Two formed plastic corners meet edge to edge at the middle of a robot's front, and again at its rear. We need a piece behind that joint. It keeps the two edges in line and locates them on the steel deck. The corners come off together, straight outwards, to reach the wheels, and nobody should have to undo anything at this joint. Two screws at each corner's other end, at the robot's side, hold the pair on.

Datum: the middle of the deck's edge, at its underside.
- The deck is rolled plate, 10 mm thick before it is painted. Its edge is straight for 73 mm each way, then turns back at 45°.
- The corners' lower edge lies 3 mm below the datum. Their inner face is about 10 mm outside the deck's edge there, and 19 mm at 23 mm above the datum.

Each pair weighs under 1 kg. Expect bumps from shoes. Build quantity is 120 a year.

One part has to be both a backing strip and a sliding hook. I make it a bar with a mouth that slips over the deck's edge.

The bar is 152 mm long, so each corner gets 76 mm of glued length. It is 26 mm high, and its outer face follows the curved skin with 0.1 mm for glue. Its inner face stands 0.5 mm off the deck's edge.

Two arms, 14 mm wide and 13 mm high, lie on top of the deck and reach up to 17 mm over it. A lip 2 mm thick reaches 10 mm underneath, with 1 mm of play. Together they stop the joint from lifting or dropping, yet it draws straight off. The lip's underside is level with the skin's lower edge, so it costs no ground clearance.

The mouth needs that much play. Plate cut from coil can be 0.35 mm over size, paint on both faces adds about 0.15 mm, and the print can be 0.3 mm out: 0.8 mm in all. A lip of 2.7 mm would leave only 0.3 mm, and the mouth could jam on the deck. With 1 mm it slides, and the joint still rests on its arms. I ask the deck's designer to order the deck as plate cut from coil: plate that is rolled singly can be 0.9 mm over size, which makes 1.35 mm in all and can still jam.

The curved face and the mouth come out of one powder print in PA12, without a tool.

The part in CadQuery (millimetres):

```python
"""Skirt splice. Lies behind the joint of two corners, at the front and the rear, and slides over the deck's edge.
The origin is on the floor under the robot's middle, with x outwards and z up; the brief's datum is at x = 326, y = 0, z = 32."""

import math
import cadquery as cq

DECK_Z = 32
DECK_T = 10
DECK_HALF = 326
DECK_TOP = DECK_Z + DECK_T
BASE_ROWS = [(20, 335), (29, 339), (50, 347), (68, 351), (116, 350), (145, 349), (165, 345.5), (186, 339), (209, 325), (221, 313), (232, 296), (244, 265), (250, 212), (252, 150)]
SKIRT_Z = 29
FORMED_T = 2.9
SPLICE_SCREWS = [(315, -76), (315, 76)]


def polar(radius, angle):
    return radius * math.cos(math.radians(angle)), radius * math.sin(math.radians(angle))


def round_section(z, w, n, count):
    """A level outline: n = 2 is an ellipse, 6 nearly a rectangle."""
    size = lambda u, v: (abs(u) ** n + abs(v) ** n) ** (1 / n)
    fine = [(w * u / size(u, v), w * v / size(u, v)) for u, v in (polar(1, k / 2) for k in range(721))]
    run = [0]
    for a, b in zip(fine, fine[1:]):
        run.append(run[-1] + math.dist(a, b))

    def point(k):
        s = run[-1] * (k % count) / count
        i = max(j for j in range(720) if run[j] <= s)
        x, y = (a + (b - a) * (s - run[i]) / (run[i + 1] - run[i]) for a, b in zip(fine[i], fine[i + 1]))
        return cq.Vector(x, y, z)

    way, half = lambda k: (point(k + 0.05) - point(k - 0.05)) * 10, count // 2
    return cq.Wire.assembleEdges([
        cq.Edge.makeSpline(
            [point(a + k) for k in range(half + 1)],
            tangents=[way(a + 0.003), way(a + half - 0.003)],
            parameters=list(range(half + 1)),
            scale=False,
        )
        for a in (count // 8, count // 8 + half)
    ])


def even(rows, count):
    """Rows at even steps, on curves that pass through the given ones and never overshoot them."""
    steps = [math.hypot(b[0] - a[0], b[1] - a[1]) for a, b in zip(rows, rows[1:])]
    rates = [[(v - u) / h for u, v in zip(a, b)] for a, b, h in zip(rows, rows[1:], steps)]
    slopes = [rates[0], *([2 * p * q / (p + q) if p * q > 0 else 0 for p, q in zip(a, b)] for a, b in zip(rates, rates[1:])), rates[-1]]
    for i in range(count):
        s, k = i * sum(steps) / (count - 1), 0
        while k < len(steps) - 1 and s > steps[k]:
            s, k = s - steps[k], k + 1
        t, h = s / steps[k], steps[k]
        yield [(1 + 2 * t) * (1 - t) ** 2 * a + t * (1 - t) ** 2 * h * p + t * t * (3 - 2 * t) * b + t * t * (t - 1) * h * q for a, b, p, q in zip(rows[k], rows[k + 1], slopes[k], slopes[k + 1])]


def base_profile(wall=0):
    """Heights and half widths of the base's body, or of the room in it."""
    rows = list(even(BASE_ROWS, 30))
    slopes = [cq.Vector(*b) - cq.Vector(*a) for a, b in zip([rows[0], *rows], [*rows[1:], rows[-1]])]
    return [(z + wall * way.y / way.Length, w - wall * way.x / way.Length) for (z, w), way in zip(rows, slopes)]


def base_fullness(wall):
    """The room is a little fuller than the body, so that the wall is as thick in the corners."""
    return 3 + 0.004 * wall


def base_body(wall=0):
    sections = [round_section(z, w, base_fullness(wall), 40) for z, w in base_profile(wall)]
    return cq.Workplane(obj=cq.Solid.makeLoft(sections))


def splice_bar(low):
    """Lies between the deck's edge and the skirt, with two arms on the deck. SPLICE_SCREWS are the centres of the arms' round ends; this part has no screws."""
    bar = cq.Workplane("XY", origin=(DECK_HALF + 0.5, 0, low)).box(
        400 - DECK_HALF - 0.5, 2 * SPLICE_SCREWS[1][1], DECK_TOP + 13 - low, centered=(False, True, False)
    )
    for x, y in SPLICE_SCREWS:
        arm = cq.Workplane("XY", origin=((x + 400) / 2, y, DECK_TOP)).slot2D(400 - x + 14, 14).extrude(13)
        bar = bar.union(arm)
    return bar


plate = (
    cq.Workplane("XY", origin=(DECK_HALF - 10, 0, SKIRT_Z))
    .box(400 - DECK_HALF + 10, 2 * SPLICE_SCREWS[1][1], DECK_Z - 1 - SKIRT_Z, centered=(False, True, False))  # the play: plate, paint and print can take up 0.8
    .edges("|Z")
    .fillet(4)
)

splice = splice_bar(SKIRT_Z).union(plate).intersect(base_body(FORMED_T + 0.1))

result = splice
```
